This shaft joins a frameless motor to a strain wave gear in every joint of a remote arm. We need 14 a year. Positions are in mm from the gear's seat, positive toward the output.

- Two ball bearings, 15 × 24 × 5, at -36 to -31 and -11 to -6. Their inner rings reach 17.9 mm diameter; the outer rings start at 18.4.
- Motor rotor, bore 18.04, from -30 to -13, bonded to the shaft; its front face needs a stop.
- Gear hub, bore 15.02, from -6 to 15.5, driven by two M3 set screws at 13. A circlip for a 15 mm shaft keeps it on.
- A tube, 10 mm outside, runs right through. It turns only with the joint's output, at 15 rev/min or less, and must not be touched.
- A felt ring, 9.7 × 15, has its free face at 17.5. The shaft's end should squeeze it by 0.5 to 1 mm.

Peak torque is 0.77 N·m; top speed is 2,400 rev/min. Grease is present.

Everything here is round and concentric, so I turn it from bar. Stainless 303 cuts freely and needs no plating, which would upset the bearing fits.

The 11 mm bore leaves 0.5 mm all round the inner tube. The journals are 15.01 mm, a light press in the bearings. Between them the shaft is 18 mm for the rotor, and its ends are the shoulders for both inner rings.

The rotor stops against a collar of 21 mm diameter. The collar is only 1.2 mm long and ends 0.8 mm before the front bearing, because at that diameter it would rub on the outer ring.

Torque passes through the 15 × 11 mm section: 770 × 7.5 / 3,546 = 1.6 MPa, so the thin wall is ample. The circlip groove lies at 15.5, beyond the set screws, where no torque passes. The shaft ends at 18.2 and squeezes the felt by 0.7 mm.

The model, in CadQuery:

```python
"""Motor shaft."""

import cadquery as cq

TIGHT = 0.02  # twice the interference of a bearing on its journal
BREAK = 0.4  # chamfer of turned edges
SHAFT_BORE, ROTOR_SEAT, SHAFT_COLLAR, SHAFT_END = 11, 18, 21, 18.2
FRONT_BEARING, REAR_BEARING = -11, -36
ROTOR_FRONT = -13
COLLAR_W = 1.2
HUB_END = 15.5

BEARING_BORE, BEARING_W = 15, 5  # 6802
CLIP_GROOVE, CLIP_SLOT = 14.3, 1.1  # DIN 471: the groove's diameter and width

JOURNAL = BEARING_BORE + TIGHT / 2
BELL_FRONT = REAR_BEARING + BEARING_W

rotor_seat = (
    cq.Workplane("XY", origin=(0, 0, BELL_FRONT))
    .circle(ROTOR_SEAT / 2)
    .extrude(FRONT_BEARING - BELL_FRONT)
    .faces("<Z").edges().chamfer(0.3)
    .faces(">Z").edges().chamfer(0.2)
)

collar = (
    cq.Workplane("XY", origin=(0, 0, ROTOR_FRONT))
    .circle(SHAFT_COLLAR / 2)
    .extrude(COLLAR_W)
    .faces("<Z or >Z").edges().chamfer(COLLAR_W / 4)
)

clip_groove = (
    cq.Workplane("XY", origin=(0, 0, HUB_END))
    .circle(JOURNAL / 2 + 1)
    .circle(CLIP_GROOVE / 2)
    .extrude(CLIP_SLOT)
)

# The ends are chamfered inside and out
result = (
    cq.Workplane("XY", origin=(0, 0, REAR_BEARING))
    .circle(JOURNAL / 2)
    .extrude(SHAFT_END - REAR_BEARING)
    .union(rotor_seat)
    .union(collar)
    .faces(">Z").workplane().hole(SHAFT_BORE)
    .faces("<Z or >Z").edges().chamfer(BREAK)
    .cut(clip_groove)
)
```
